- Holds a lidar in front of a van's bumper so that it sees across the whole nose.
- Datum: the centre of the lidar's base; y forward, z up.
- Lidar: 103 across, 0.83 kg, with a central M6 thread, two 4 mm pins at x = ±44.5, and a cable leaving its base 17 behind the centre.
- Bumper: thin plastic, slightly curved, its face about 57 to 70 behind the datum; below z = -136 it steps back by up to 26. A 24 mm cable hole lies 66 below the base.
- Somebody may lean on the lidar with 200 N.
- Rain, stones, washing; the outside is seen.
- The lidar must come off without removing the bumper.
- 20 a year.

Twenty a year, a hollow inside and a back that must match a curved bumper: that suits sintered PA12, painted, better than any tool.

The body is a round drum of R135 with 4 mm walls, 196 high and narrowing toward its foot. It leaves a rim of about 31 in front of the lidar. The back is open, so the cable drops through a 13 mm hole and goes straight on through the bumper.

A solid web on each side spreads the drum to 188 from the middle and gives the adhesive two broad faces, 138 high. The 200 N push, at most about 115 from the bumper at the lidar's front edge, makes 23 N m, which they carry at under 0.1 MPa.

The lidar's screw goes in from below. A 20 mm hole in the floor passes the driver and an 18 mm washer, so the lidar comes off with the shelf in place.

The floor is lowest on the drum's axis, 52 behind the datum, and a 6 mm hole there drains it. The driver's hole opens about 7 higher, and alone would leave rain and wash water standing.

The part in CadQuery (millimetres):

```python
"""Lidar shelf, drawn in its place on the van: the origin lies on the road under the front axle, the nose points to -y, and the brief's datum is at (0, -992, 886)."""

import math
import cadquery as cq

X, Y, Z = cq.Vector(1, 0, 0), cq.Vector(0, 1, 0), cq.Vector(0, 0, 1)
HALF_WIDTH = 905
BOND = 0.15
NOSE_ROWS = [(150, -935), (700, -935), (1030, -922), (1200, -862), (1320, -805), (1860, -660), (2200, -570)]  # z, y of the centre line
CREASE_ROWS = [(150, 400), (900, 350), (1200, 380), (1850, 545), (2200, 620)]  # z, x of the crease
CREASE_SLOPES = [(150, 0.16), (900, 0.16), (1200, 0.24), (1850, 0.34), (2200, 0.34)]  # z, how steeply the cheek falls back from it
CORNER_ROWS = [(150, 340), (1050, 330), (1350, 240), (1850, 190), (2200, 180)]  # z, width of the round corner
NOSE_R, CORNER_LONG = 3500, 1.3
CHIN_ROWS = [(0, 427), (180, 427), (545, 358), (800, 262), (1000, 255)]  # x, z of the crease under which the skin tucks in
CHIN_SLOPE = 0.6
RECESS_TOP, RECESS_FOOT, RECESS_DEEP, PLATE_HALF = (369, 728), (535, 359), 26, 372  # the bumper's trapezoid and the number plate's seat
SEAT_DIP = (210, 80, 20)  # under the lidar shelf: half width, run, drop
DIMPLE_FROM, DIMPLE_TO, DIMPLE_DEEP = (650, 532), (790, 600), 4
BUMPER = [(420, 894), (569, 664), (552, 359), (507, 297), (380, 313)]  # x, z of the bumper centre's left half
LIDAR_PIN_X = 44.5
SHELF_Y, SHELF_R, SHELF_HALF, SHELF_Z = -1075, 135, 188, (690, 742, 886)
NOSE_LIDAR_Y = -992
PRINT_WALL = 4
LIDAR_CABLE_Y = 17
DRIVER_HOLE = 20
DRAIN_HOLE = 6  # through the floor's lowest point, on the drum's axis


def knee(t, half):
    """0 before the knee and t after it, rounded over half to each side."""
    return 0 if t <= -half else t if t >= half else (t + half) ** 2 / (4 * half)


def ramp(t, wide, half):
    """A bevel that rises from 0 to 1 over wide, with both its edges rounded."""
    return (knee(t, half) - knee(t - wide, half)) / wide


def through(rows, t, half=60):
    """Straight lines through rows, with rounded knees."""
    value, slope = rows[0][1], 0
    for k, ((t0, v0), (t1, v1)) in enumerate(zip(rows, rows[1:])):
        rate = (v1 - v0) / (t1 - t0)
        value, slope = value + (rate - slope) * (knee(t - t0, half) if k else t - t0), rate
    return value


def blend(a, b, ra, rb):
    """Distance outside two faces that an elliptic fillet joins."""
    u, v = 1 + a / ra, 1 + b / rb
    if u <= 0 or v <= 0:
        return a if u > v else b
    q = math.hypot(u, v)
    return (q - 1) * q / math.hypot(u / ra, v / rb)


def relief(x, z):
    """How far chin, recess and dimples stand out of the plain nose."""
    chin = through(CHIN_ROWS, x, 30)
    out = -CHIN_SLOPE * knee(chin - z, 12 + 25 * ramp(x - 600, 200, 50))
    (x0, z0), (x1, z1) = RECESS_TOP, RECESS_FOOT
    slant = ((x0 - x) * (z0 - z1) + (z0 - z) * (x1 - x0)) / math.hypot(x1 - x0, z0 - z1)
    seat = ramp(PLATE_HALF + 10 - x, 24, 10) * ramp(z0 - 18 - SEAT_DIP[2] * ramp(SEAT_DIP[0] - x, SEAT_DIP[1], 12) - z, 34, 10)
    out -= RECESS_DEEP * ramp(slant + 6, 30, 12) * ramp(z0 + 22 - z, 30, 12) * ramp(z - chin + 40, 45, 12) * (1 - 0.7 * seat)
    t = (x - DIMPLE_FROM[0]) / (DIMPLE_TO[0] - DIMPLE_FROM[0])
    out -= DIMPLE_DEEP * math.exp(-((z - DIMPLE_FROM[1] - t * t * (DIMPLE_TO[1] - DIMPLE_FROM[1])) / 26) ** 2 - (2 * t - 1) ** 4)
    return out


def outside(x, y, z):
    """About how far a point lies outside the lower nose."""
    x = abs(x)
    nose = through(NOSE_ROWS, z) + x * x / (2 * NOSE_R) + through(CREASE_SLOPES, z) * knee(x - through(CREASE_ROWS, z), 22) - y
    corner = through(CORNER_ROWS, z)
    return blend(nose, x - HALF_WIDTH, CORNER_LONG * corner, corner) - relief(x, z)


def reach(start, way, t=0.0):
    """How far along a ray the body's surface lies."""
    (x, y, z), (i, j, k) = start.toTuple(), way.toTuple()
    rate, gap = 1, outside(x + t * i, y + t * j, z + t * k)
    for _ in range(60):
        if abs(gap) < 1e-5:
            break
        step = max(-80, min(80, -gap / rate))
        t, last = t + step, gap
        gap = outside(x + t * i, y + t * j, z + t * k)
        rate = max((gap - last) / step, 0.1)
    return t


def spot(start, way):
    return start + way * reach(start, way)


def front(x, z):
    return spot(cq.Vector(x, -450, z), Y * -1)


def normal(point):
    return cq.Vector(*(outside(*(point + d * 0.1).toTuple()) - outside(*(point - d * 0.1).toTuple()) for d in (X, Y, Z))).normalized()


def seam(a, b):
    """Points of the line on the body from a to b."""
    way, count = (normal(a) + normal(b)).toTuple(), max(3, round((b - a).Length / 45))
    most = max(map(abs, way))
    way = cq.Vector(*(0 if abs(d) < 0.01 and abs(w) < most else w for w, d in zip(way, (b - a).toTuple()))).normalized()
    return [spot(a + (b - a) * (k / count), way) for k in range(count + 1)]


def bumper_face(step=12, margin=30, eye=800):
    """The bumper centre's outer surface: the front of a loft through sections that lie step apart."""
    half = [front(x, z) for x, z in BUMPER]
    loop = half + [cq.Vector(-p.x, p.y, p.z) for p in half[::-1]]
    points = [p for a, b in zip(loop, loop[1:] + loop[:1]) for p in seam(a, b)]
    middle = sum(points, cq.Vector()) * (1 / len(points))
    start = cq.Vector(round(middle.x), round(middle.y) + eye, round(middle.z))

    seen = [((p.x - start.x) * eye / (start.y - p.y), (p.z - start.z) * eye / (start.y - p.y)) for p in points]
    spans = [(min(values) - margin, max(values) + margin) for values in zip(*seen)]
    us, vs = ([step * k for k in range(math.floor(a / step), math.ceil(b / step) + 1)] for a, b in spans)

    sections, t = [], eye
    for v in vs:
        row = []
        for u in us:
            way = cq.Vector(u, -eye, v).normalized()
            t = reach(start, way, t)
            row.append(start + way * t)
        # each section is closed behind the skin
        back = [p + (start - p) * 0.2 for p in (row[-1], row[0])]
        corners = [row[-1], *back, row[0]]
        spline = cq.Edge.makeSpline(row, parameters=[float(k) for k in range(len(row))])
        lines = [cq.Edge.makeLine(a, b) for a, b in zip(corners, corners[1:])]
        sections.append(cq.Wire.assembleEdges([spline, *lines]))
    return cq.Workplane(obj=cq.Solid.makeLoft(sections)).faces("<Y").val()


def shelf_drum(under):
    foot, knee_z, high = SHELF_Z
    r = SHELF_R - under
    return (
        cq.Workplane("XZ", origin=(0, SHELF_Y + SHELF_R, 0))
        .polyline([(0, foot + under), (r - 45, foot + 14 + under), (r, knee_z + under / 2), (r, high - under), (0, high - under)])
        .close()
        .revolve(360, (0, 0, 0), (0, 1, 0))
    )


foot, knee_z, high = SHELF_Z
centre = SHELF_Y + SHELF_R
web_x = (SHELF_R - 0.5) * math.sin(math.radians(62))
web_y = centre - (SHELF_R - 0.5) * math.cos(math.radians(62))

# the webs that blend it into the bumper
webs = (
    cq.Workplane("XY", origin=(0, 0, knee_z + 6))
    .moveTo(web_x, web_y)
    .radiusArc((SHELF_HALF, -926), 260)
    .lineTo(SHELF_HALF, -880)
    .lineTo(-SHELF_HALF, -880)
    .lineTo(-SHELF_HALF, -926)
    .radiusArc((-web_x, web_y), 260)
    .close()
    .extrude(high - knee_z - 6)
)

# what stands in front of the bumper
bumper = bumper_face().translate(cq.Vector(0, -BOND, 0))
body = shelf_drum(0).union(webs).val().split(bumper)
outer = cq.Workplane(obj=body).solids("<Y").val()

# the screw, pin and cable holes of the lidar
lidar = cq.Workplane("XY", origin=(0, NOSE_LIDAR_Y, high + 1))
lidar_depth = 2 * PRINT_WALL + 1
screw = lidar.circle(6.6 / 2).extrude(-lidar_depth)
pins = (
    cq.Workplane("XY", origin=(0, NOSE_LIDAR_Y, high + 1))
    .pushPoints([(LIDAR_PIN_X, 0), (-LIDAR_PIN_X, 0)])
    .circle(4.5 / 2)
    .extrude(-lidar_depth)
)
cable = (
    cq.Workplane("XY", origin=(0, NOSE_LIDAR_Y + LIDAR_CABLE_Y, high + 1))
    .circle(13 / 2)
    .extrude(-lidar_depth)
)

driver = cq.Workplane("XY", origin=(0, NOSE_LIDAR_Y, foot - 5)).circle(DRIVER_HOLE / 2).extrude(knee_z - foot + 5)
drain = cq.Workplane("XY", origin=(0, centre, foot - 5)).circle(DRAIN_HOLE / 2).extrude(knee_z - foot + 5)

result = (
    cq.Workplane(obj=outer)
    .cut(shelf_drum(PRINT_WALL))
    .cut(screw)
    .cut(pins)
    .cut(cable)
    .cut(driver)
    .cut(drain)
)
```
